The hot reaction chamber of a film-coating machine is closed by a lid that comes straight down, and three pins must centre it each time; 40 machines a year need 120. Each pin stands upright in a 316L flange, 14 mm thick with a lapped seat, at a radius of 133 mm, and enters a slot through the 12 mm 316L lid, 13 mm long radially and 10.2 mm wide; the lid may arrive 4 mm off and must settle within 0.2 mm, and the next sheet lies 21 mm above the seat. Lid, cargo and a spring press down with 125 N, of which one pin may take a third as the lid slides into place, 25,000 times in ten years, dry, in thin nitrogen and at up to 500 °C.

Catching a lid that is 4 mm off sets the cone. Its tip is 2 mm across, so 1 + 4 = 5 mm still falls inside the slot's half-width of 5.1. It widens to 10 mm over a height of 8, steep enough for dry steel to slide down. The straight 3 mm below it leaves 0.2 mm in the slot's width and holds the lid's place. At 11 mm the pin ends 1 mm below the lid's top.

The 10 mm collar stands on the seat, and a shank of 6.03 mm, 10 long, is pressed into a 6 mm hole. A separate pin lets the seat be lapped flat first. A third of the load, 42 N, becomes 84 N sideways on this cone: 84 × 11 / 21.2 mm³ = 44 MPa in the shank.

The pin is made of Nitronic 60 (UNS S21800). In 316L, the flange's own steel, pin and hole would grow alike. But the lid is 316L too, and this steel galls when it rubs dry on itself: the cone and the slot's edge would tear and could seize well within 25,000 landings. Nitronic 60 resists galling against 316L, and even if its growth differed by 1 × 10⁻⁶ per kelvin, the 0.03 mm press would change by only 0.003 mm at 500 °C. The shank is turned first and then holds the pin while the cone is cut.

The part in build123d (millimetres):

```python
"""Seat pin. Three stand in the reaction flange. Their cones catch the lid 4 off its place, and bring it within 0.2 of that place.
Of Nitronic 60, as 316L would gall on the lid."""

from build123d import *

LEAD = 0.5
SEAT_PIN_D = 10
SEAT_PIN_H = 11
SEAT_PIN_CONE = 8
SEAT_PIN_TIP = 2
SEAT_PIN_SHANK = (6, 10)
SEAT_PIN_PRESS = 0.03
HERE = [Location()]


def turn(*profile, at=HERE, mode=Mode.ADD):
    """Revolves a profile of (radius, z)."""
    with BuildSketch(Plane.XZ) as section:
        Polygon(*profile, align=None)
    with Locations(*at):
        add(revolve(section.sketch, Axis.Z, mode=Mode.PRIVATE), mode=mode)


shank, length = (SEAT_PIN_SHANK[0] + SEAT_PIN_PRESS) / 2, SEAT_PIN_SHANK[1]
with BuildPart() as pin:
    turn((0, -length), (shank - LEAD, -length), (shank, 2 * LEAD - length), (shank, 0), (SEAT_PIN_D / 2, 0), (SEAT_PIN_D / 2, SEAT_PIN_H - SEAT_PIN_CONE),
         (SEAT_PIN_TIP / 2, SEAT_PIN_H), (0, SEAT_PIN_H))

result = pin.part
```
